A camera cage on a drone's gimbal has two upright rods of 15.875 mm diameter on each side, 28 mm between centres, and a 25.4 mm tube across the top and another across the bottom. This corner joins a tube to one pair of rods: the tube runs square to the plane through the rods' axes, midway between them, with its end 11 mm from that plane, and a separate cap presses the rods from the other side with M3 screws. Crews slide the corner along the rods to balance a new camera, each lower corner carries 35 N down and 25 N along the tube when the camera rolls, and the yearly need is 200.

One joint must slide and the other must never move, so they are made differently: half seats for the rods, and a closed socket for the tube.

The block is milled from 6061-T6. Its face stops 0.5 mm short of the plane through the rods, so the cap always pinches the rods before metal meets metal. Two M3 threads, 21 apart in height, lie between the rods; 4.6 mm of metal remains on either side, and one pair of screws grips both rods.

The tube's socket is 25.5 mm in diameter and 14 deep, with a 0.1 mm allowance for glue and a chamfered mouth. A 3 mm pin hole crosses it at half depth, so that the pin sets the corner's angle on the tube and backs the glue.

Behind the rods the block narrows from 48 to 31 mm, which leaves about 2.7 mm round the socket.

CAD program (OpenSCAD, mm):

```openscad
// Corner block.

$fn = 96;

PIN_D = 3;
BOND = 0.1;
LEAD_IN = 0.5;
CLAMP_GAP = 0.5;
TUBE_D = 25.4;
ROD_D = 15.875;
ROD_X = 14;
BLOCK_W = 48;
ROD_BOLT = 10.5;
ROD_BOLT_D = 3;
CORNER_H = 31;
CORNER_L = 25;
CORNER_SEAT = 14;
eps = 0.01;

function unit(v) = v / norm(v);
function xy(c) = [c[0], c[1]];

// Points of the arc of radius r that rounds corner b between a and c.
function arc(a, b, c, r, steps = 24) =
    let (
        u = unit(a - b),
        v = unit(c - b),
        angle = acos(u * v),
        centre = b + unit(u + v) * r / sin(angle / 2),
        start = b + u * r / tan(angle / 2) - centre,
        from = atan2(start[1], start[0]),
        sweep = sign(cross(b - a, c - b)) * (180 - angle)
    )
    [for (i = [0:steps])
        let (t = from + sweep * i / steps)
        centre + r * [cos(t), sin(t)]];

// A polygon; a third number rounds that corner.
module contour(corners) {
    n = len(corners);
    polygon([
        for (i = [0:n - 1])
            let (c = corners[i])
            each len(c) > 2
                ? arc(xy(corners[(i + n - 1) % n]), xy(c), xy(corners[(i + 1) % n]), c[2])
                : [c]
    ]);
}

// Corners of the side x > 0, and of its mirror image.
function mirrored(half) = concat(
    half,
    [for (i = [len(half) - 1:-1:0])
        let (c = half[i])
        len(c) > 2 ? [-c[0], c[1], c[2]] : [-c[0], c[1]]]
);

// A block behind y = 0 with half a seat for each of two of the cage's rods, which lie along z.
module rod_block(half, height) {
    linear_extrude(height, center = true)
        difference() {
            contour(mirrored(concat([[BLOCK_W / 2, CLAMP_GAP]], half)));
            for (x = [ROD_X, -ROD_X])
                translate([x, 0])
                    circle(d = ROD_D);
        }
}

// A bore down from z = 0, along +z, with its lead-in.
module bore(d, depth) {
    translate([0, 0, -eps]) {
        cylinder(d = d, h = depth + eps);
        cylinder(r1 = d / 2 + LEAD_IN + eps, r2 = d / 2, h = LEAD_IN + eps);
    }
}

module corner_block() {
    difference() {
        rod_block([[BLOCK_W / 2, 7, 4], [CORNER_H / 2, 14, 5], [CORNER_H / 2, CORNER_L]], CORNER_H);

        translate([0, CORNER_L, 0])
            rotate([90, 0, 0])
                bore(TUBE_D + BOND, CORNER_SEAT);

        for (z = [ROD_BOLT, -ROD_BOLT])
            translate([0, CLAMP_GAP - eps, z])
                rotate([-90, 0, 0])
                    cylinder(d = ROD_BOLT_D, h = CORNER_L - CORNER_SEAT + eps);

        translate([0, CORNER_L - CORNER_SEAT / 2, 0])
            cylinder(d = PIN_D, h = CORNER_H + 2 * eps, center = true);
    }
}

corner_block();
```
